A lever locks each folding arm of our drone, and a sprung catch on the lever must have something to hook behind. Design that something: four a machine, 1,200 a year.

It stands on the arm's round aluminium sleeve, 67.9 mm in diameter and 3.9 mm thick, over a carbon tube with leads inside, so nothing may reach into the bore. Use the sleeve's surface and the piece's own axis as datum. With the lever shut, the catch's hook lies 3.1 to 8.2 mm above the sleeve, and its nose comes to 6.8 mm from the axis. Pressed open, the nose is 10.1 mm away. As the lever closes, the hook must ride over by itself. Someone pulling at the lever loads the hook with about 100 N. Expect daily use, grit and pesticides.

The hook's two positions give the shape almost directly. A rim of 18 mm diameter reaches 2.2 mm over the closed hook, and is 1.1 mm clear of the open one. Under it, an 11 mm neck leaves the nose 1.3 mm of room. The rim starts 9 mm above the sleeve, so the hook has 0.8 mm of play and drops in even with dirt about.

Above a 0.8 mm edge the rim slopes in to 12 mm across. This cone pushes the hook aside as the lever shuts.

All but the foot is round, so I turn it from bar and mill the foot afterwards. 100 N is little, but the hook rubs here every day, and a coating would wear through. Stainless 303 needs none and cuts easily. A 6.4 mm bore takes one M6 screw, whose head sits on the flat top; its length is chosen to end within the wall.

The foot has a hollow of 34 mm radius, which runs along the arm and fits the sleeve. A flat foot would touch the round sleeve only along a line and stand 0.45 mm off it at both sides. There it could rock and work the screw loose. I turn the neck 0.5 mm longer and mill the hollow until its middle lies 9 mm under the rim. The rim and the screw's head so keep their heights above the sleeve.

CAD program (CadQuery, mm):

```python
"""Keeper."""

import cadquery as cq

KEEPER_NECK = 11
KEEPER_RIM = 18
KEEPER_GAP = 9
KEEPER_H = 13
KEEPER_SEAT_R = 34  # hollow of the foot, for the sleeve of 67.9
KEEPER_FOOT = 0.5  # extra length of the neck, from which the hollow is milled


def half_section(profile):
    """Points (radius, z), to be revolved about z."""
    return cq.Workplane("XZ").polyline(profile).close()


KEEPER_PROFILE = [
    (3.2, -KEEPER_FOOT),
    (KEEPER_NECK / 2, -KEEPER_FOOT),
    (KEEPER_NECK / 2, KEEPER_GAP),
    (KEEPER_RIM / 2, KEEPER_GAP),
    (KEEPER_RIM / 2, KEEPER_GAP + 0.8),
    (6, KEEPER_H),
    (3.2, KEEPER_H),
]

keeper = half_section(KEEPER_PROFILE).revolve(360, (0, 0, 0), (0, 1, 0))

# the sleeve runs along y, and touches z = 0
sleeve = (
    cq.Workplane("XZ")
    .center(0, -KEEPER_SEAT_R)
    .circle(KEEPER_SEAT_R)
    .extrude(KEEPER_NECK, both=True)
)

result = keeper.cut(sleeve)
```
